We need the nut that holds the top of a small vacuum valve on its body. Its force squeezes the rim of the metal diaphragms, which is the valve's seal to air. Heights are from the valve's port axis.

The body's neck, in 316L, has a 1-20 UNEF thread (25.4 mm) from 14.1 to 21.6 mm. Above it stands a 23.6 mm collar up to 26.5 mm, with keys to 29.5 mm. The bonnet's flange is 23.8 mm across and takes the force on its upper face, at 29.8 mm. From there the bonnet goes on upward with a 19.05 mm thread, over which the nut is fitted.

The body's block ends at 11.1 mm, and other parts begin at 43 mm. A fitter tightens the nut to 45 Nm with a spanner, for about 12 kN, and undoes it to renew the diaphragms. For leak tests, helium must get from outside to the collar. The nut sees air at 0 to 65 °C. The yearly need is 300.

The nut pulls the bonnet down with 45,000 / (0.15 × 25.4) = 12 kN, and must come off again for service. It is turned from 303 hexagon bar, which cuts freely, and silvered so that the thread doesn't seize on the 316L neck.

An inward lip 3 mm thick presses on the bonnet's flange. It shears at 12,000 / (π × 24.1 × 3) = 53 MPa. Its 19.4 mm hole clears the bonnet's thread. Below the lip, a 24.1 mm bore passes over flange, keys and collar.

The thread is 9.5 mm long, of which 7.5 mm meets full thread on the neck. That is short for its diameter, but the shear is only about 12,000 / 284 = 42 MPa.

The hexagon is 28 mm across flats, between two round collars of 27.6 mm. Plain tension in the wall peaks just under the lip, at 12,000 / 142 = 84 MPa. The lip also bends, which needs a test.

A 1.5 mm hole through one flat, 11 mm up, opens beside the body's collar and lets the helium in.

The part in CadQuery (millimetres):

```python
"""Bonnet nut, lip upward. Z = 0 is its lower face, 13.8 mm above the valve's port axis."""

from math import cos, radians, tan
import cadquery as cq

EDGE = 0.3  # broken edges
NECK_D = 25.4
NUT_AF, NUT_H, NUT_COLLAR_D, NUT_COLLAR = 28, 19, 27.6, 3.2
NUT_CORE, NUT_CAP, NUT_TAPPED = 24.1, 3, 9.5
NUT_BEVEL = 20
PANEL_HOLE = 19.4
TEST_HOLE_D, TEST_HOLE_Z = 1.5, 11
NUT_CORNERS = NUT_AF / cos(radians(30))
NUT_SLOPE = (NUT_CORNERS - NUT_COLLAR_D) / 2 * tan(radians(NUT_BEVEL))


def turned(*points):
    """Revolves an outline of (diameter, height) about the Z axis."""
    outline = [(d / 2, z) for d, z in points]
    return cq.Workplane("XZ").polyline(outline).close().revolve(360, (0, 0, 0), (0, 1, 0))


upper = NUT_H - NUT_COLLAR
nut = turned((0, 0), (NUT_COLLAR_D, 0), (NUT_COLLAR_D, NUT_COLLAR), (NUT_CORNERS, NUT_COLLAR + NUT_SLOPE),
             (NUT_CORNERS + 1, NUT_H / 2), (NUT_CORNERS, upper - NUT_SLOPE), (NUT_COLLAR_D, upper),
             (NUT_COLLAR_D, NUT_H), (0, NUT_H))
nut = nut.intersect(cq.Workplane("XY").polygon(6, NUT_CORNERS).extrude(NUT_H))

nut = (
    nut.faces("<Z").workplane().hole(PANEL_HOLE)
    .faces("<Z").workplane().hole(NUT_CORE, NUT_H - NUT_CAP)
    .faces("<Z").workplane().hole(NECK_D, NUT_TAPPED)
)
nut = nut.faces(">Z").edges().chamfer(EDGE)
nut = nut.faces("<Z").edges(cq.selectors.RadiusNthSelector(-1)).chamfer(EDGE)

# helium test hole
nut = nut.cut(cq.Workplane("XZ").center(0, TEST_HOLE_Z).circle(TEST_HOLE_D / 2).extrude(NUT_AF))

result = nut
```
